A spray robot turns on a fixed base, and the fitter needs to see from behind when it stands near its zero. This part hangs under the turning half and lines up by eye with a fixed round post.

- Datum: a machined face on the turning half, looking down, with an M12 thread 20 mm deep. The thread is 141 mm from the turning axis.
- At zero the post stands below, 13 mm further out than the thread. It is 34 mm wide up to 46 mm below the datum face, and ends in a head 28 mm wide, whose top is 42 mm below that face.
- The part passes over the post without touching.
- A fixed switch is passed on the outside, so nothing may stand more than 165 mm from the turning axis. On the inside, the turning half's own wall reaches out to 123 mm.
- No working load, but knocks, glaze mist and wet cleaning.
- Needed: 150 a year.

The eye compares two edges best when they are the same width and close together. So this is a plain cylinder 34 mm in diameter, like the post, and 40 mm long, which leaves 2 mm above the post's top and 6 mm above its full width. One degree of turn shifts it 2.5 mm sideways, which is easy to see. It lies between 124 and 158 mm from the turning axis, clear of the wall and the switch.

I turn it from S355 bar and have it plated with 12 µm of zinc. Steel stands up to knocks, and a round part needs no alignment when it is screwed on. Blackening alone would hardly keep rust off under wet cleaning, so the screw is zinc-plated too. The coat adds only 0.024 mm to the pointer's width and length, which changes neither the match with the post nor the gap above it.

A zinc-plated M12 × 45 screw passes through a 13.5 mm hole. Its head sits in a counterbore 20 mm wide and 14 deep, so it ends 2 mm inside the lower face and cannot catch the post. That leaves 26 mm of steel under the head and 19 mm of screw in the thread. The outer edges have 1 mm chamfers.

CAD program (build123d, mm):

```python
"""Pointer, drawn upside down: z = 0 lies against the datum face, and z runs down from it along the thread's axis."""

import math
from build123d import *

LEAD_IN = 0.5
CLEAR = {3: 3.4, 4: 4.5, 5: 5.5, 6: 6.6, 8: 9, 10: 11, 12: 13.5, 16: 18}
POST_D = 34
POINTER_H = 40


def outline(points):
    """A polygon; a corner (u, v, r) is rounded."""
    ends = []
    for before, p, after in zip(points[-1:] + points, points, points[1:] + points[:1]):
        here = Vector(*p[:2])
        a, b = (Vector(*before[:2]) - here).normalized(), (Vector(*after[:2]) - here).normalized()
        half, r = math.radians(a.get_angle(b)) / 2, p[2] if len(p) > 2 else 0
        ends.append([here + a * (r / math.tan(half)), here + (a + b).normalized() * (r / math.sin(half) - r), here + b * (r / math.tan(half))] if r else [here])
    edges = []
    for this, following in zip(ends, ends[1:] + ends[:1]):
        edges += [Edge.make_three_point_arc(*this)] if len(this) > 1 else []
        edges.append(Edge.make_line(this[-1], following[0]))
    return Face(Wire(edges))


def spin(profile, plane=Plane.XY, mode=Mode.ADD):
    """Revolves a profile (r, z) about the plane's normal."""
    revolve(plane.location * (Plane.XZ * outline(profile)), Axis(plane.origin, plane.z_dir), mode=mode)


def stepped(steps, chamfer=LEAD_IN):
    """The profile of a turned piece from corners (r, z); a corner marked with a third value is chamfered."""
    profile = []
    for before, p, after in zip(steps[-1:] + steps, steps, steps[1:] + steps[:1]):
        toward = [tuple(a + (b - a) * chamfer / math.dist(p[:2], q[:2]) for a, b in zip(p[:2], q[:2])) for q in (before, after)]
        profile += toward if len(p) > 2 else [p]
    return profile


C = "chamfer"
POINTER = stepped([(CLEAR[12] / 2, 0), (POST_D / 2, 0, C), (POST_D / 2, POINTER_H, C), (10, POINTER_H, C), (10, POINTER_H - 14), (CLEAR[12] / 2, POINTER_H - 14)], 1)

# Turned from S355, then plated with 12 µm of zinc; the sizes are those before plating
with BuildPart() as pointer:
    spin(POINTER)

result = pointer.part
```
